- Tell crews what a switchgear cabinet is rated for, before they open it: 14.4 kV (17 kV maximum), 95 kV impulse, 60 Hz, 600 A and 200 A ways, 14 kA.
- It sits on the flat outer face of a painted steel door, one at the front and one at the rear.
- Positions from the cabinet's centreline and base: a latch hood ends 186 mm to the right; the door's flat ends at 1,019 mm to the right and 1,074 mm up.
- The door must not be pierced, since neither water nor a probe wire may get in.
- Sun, rain and cleaning for decades, within reach of passers-by who may pick at it.
- No mechanical load.
- 800 a year.

This plate has to outlast decades of sun and resist idle fingers, with no holes through the door. I make it a plain rectangle of 5052 aluminium, 192 × 118 mm, and glue its whole back to the paint. There are no screw holes in it.

Aluminium doesn't rust, so a scratch leaves no brown streak on the door. A 20 µm anodised layer, thick enough for outdoors, protects the face. A blank face would tell crews nothing, and printed ratings could fade or be picked off. I engrave them 0.3 mm deep ahead of anodising, in five lines of letters about 10 mm high, so that neither sun nor fingers can take them off. Behind the letters, 0.46 mm of the sheet is left.

The sheet is 0.76 mm thick, so its edge gives a screwdriver little to get under. The corners have a 3 mm radius, which leaves no sharp point to lift or to catch a sleeve.

Centred 315 mm right of the centreline and 1,005 mm up, it clears the latch hood by 33 mm and stays 10 mm below the bend at the door's top. The outline is cut by laser, which needs no die at this volume.

The model, in build123d:

```python
"""Rating plate. The origin is the centre of its glued back, not the cabinet's datum; z is up, and the face looks toward -y."""

from build123d import *

RATING = (192, 118, 0.76)
LINES = ("14.4 kV, 60 Hz", "MAXIMUM 17 kV", "IMPULSE 95 kV", "WAYS 600 A, 200 A", "SHORT CIRCUIT 14 kA")
FONT_SIZE, LINE_PITCH, ENGRAVING = 14, 20, 0.3  # this font size gives capitals about 10 high
PLANES = {"X": (Plane.YZ, (1, 0, 0)), "Y": (Plane.XZ, (0, 1, 0)), "Z": (Plane.XY, (0, 0, 1))}


def rect(u0, u1, v0, v1, radius=0):
    with BuildSketch() as shape:
        with Locations(((u0 + u1) / 2, (v0 + v1) / 2)):
            Rectangle(abs(u1 - u0), abs(v1 - v0))
        if radius:
            fillet(shape.vertices(), radius)
    return shape.sketch


def prism(sketch, axis, start, end, mode=Mode.ADD):
    """Extrudes a sketch along an axis. Its u and v are y and z for "X", x and z for "Y", x and y for "Z"."""
    plane, way = PLANES[axis]
    extrude(Pos(Vector(way) * start) * (plane * sketch), end - start, dir=way, mode=mode)


def plaque(width, height, t, radius):
    with BuildPart() as part:
        prism(rect(-width / 2, width / 2, -height / 2, height / 2, radius), "Y", -t, 0)
    return part.part


def lettering():
    """The ratings, from the top line down."""
    with BuildSketch() as shape:
        for k, line in enumerate(LINES):
            with Locations((0, ((len(LINES) - 1) / 2 - k) * LINE_PITCH)):
                Text(line, font_size=FONT_SIZE)
    return shape.sketch


def make_rating_plate():
    """Engraved before it is anodised, so that the layer covers the letters too."""
    with BuildPart() as plate:
        add(plaque(*RATING, 3))
        prism(lettering(), "Y", -RATING[2], ENGRAVING - RATING[2], Mode.SUBTRACT)
    return plate.part


result = make_rating_plate()
```
